- Rear member of a wardrobe's top, 1,000 mm wide and 20 thick. Two anti-tip brackets are fastened through it.
- Positions are from the middle and from the back edge.
- The top's boards end 91 in. The last has a tongue 14 long and 7.8 thick, centred 10 below the upper face.
- End members have tenons 14.8 long and 7.8 thick at the same height, 410 to 500 from the middle.
- Below lies the case's upper back rail, 12 to 37 in, glued to this part.
- The brackets lie on top at ±310. Each is held by a 4 × 45 mm round-head screw with a 20 mm washer.
- A child bouncing on a door puts about 114 N on the two brackets together, level and toward the room.
- 500 a year, for heated bedrooms.

The bracket load should end in the case, not in the top alone. Each screw therefore passes through this rail into the one below. The holes are 24.5 mm from the back edge, on the middle of that 25 mm rail, and 4.5 mm in diameter, so the 4 mm screw turns freely here and clamps the two together.

The rest follows the panel: pine, 90 wide and 20 thick, with a groove 8 × 15 along the inner edge. It holds the last board's tongue with 2 mm to spare, and the end members' tenons. The back edge is eased by 2 mm above and below. The section comes off the moulder, and a jig drills the two holes after sawing.

The model, in CadQuery:

```python
"""Top back rail."""

import cadquery as cq

WIDTH, DEPTH = 1000, 580
STOCK = 25
EASE = 2
TOP_T = 20
TENON_T = 8
BOARDS = 4
BOARD_PITCH = 100
BOARD_T = 20
GROOVE_D = 15
PANEL_D = BOARDS * BOARD_PITCH
FRAME_W = (DEPTH - PANEL_D) / 2
PLANK_T = 12
BACK_Y = DEPTH - PLANK_T
BRACKET_X = 310
BRACKET_SCREW_Y = BACK_Y - STOCK / 2
CLEAR_4 = (4.5, 8)
BOTH = (-1, 1)

BRACKET_SCREW_AT = [(s * BRACKET_X, DEPTH - FRAME_W - BRACKET_SCREW_Y) for s in BOTH]


def frame_rail(length, width, thick, edge_r=0):
    """Member of the floor, shelf or top: upper face on z = 0, grooved edge on y = 0."""
    rail = cq.Workplane("XY").box(length, width, thick).translate((0, -width / 2, -thick / 2))
    if edge_r:
        rail = rail.edges("|X and <Y").fillet(edge_r)
    groove = cq.Workplane("XY").box(length, 2 * GROOVE_D, TENON_T).translate((0, 0, -BOARD_T / 2))
    return rail.cut(groove)


rail = (
    frame_rail(WIDTH, FRAME_W, TOP_T, EASE)
    .faces(">Z")
    .workplane(origin=(0, 0, 0))
    .pushPoints(BRACKET_SCREW_AT)
    .hole(CLEAR_4[0], TOP_T)
)

result = rail
```
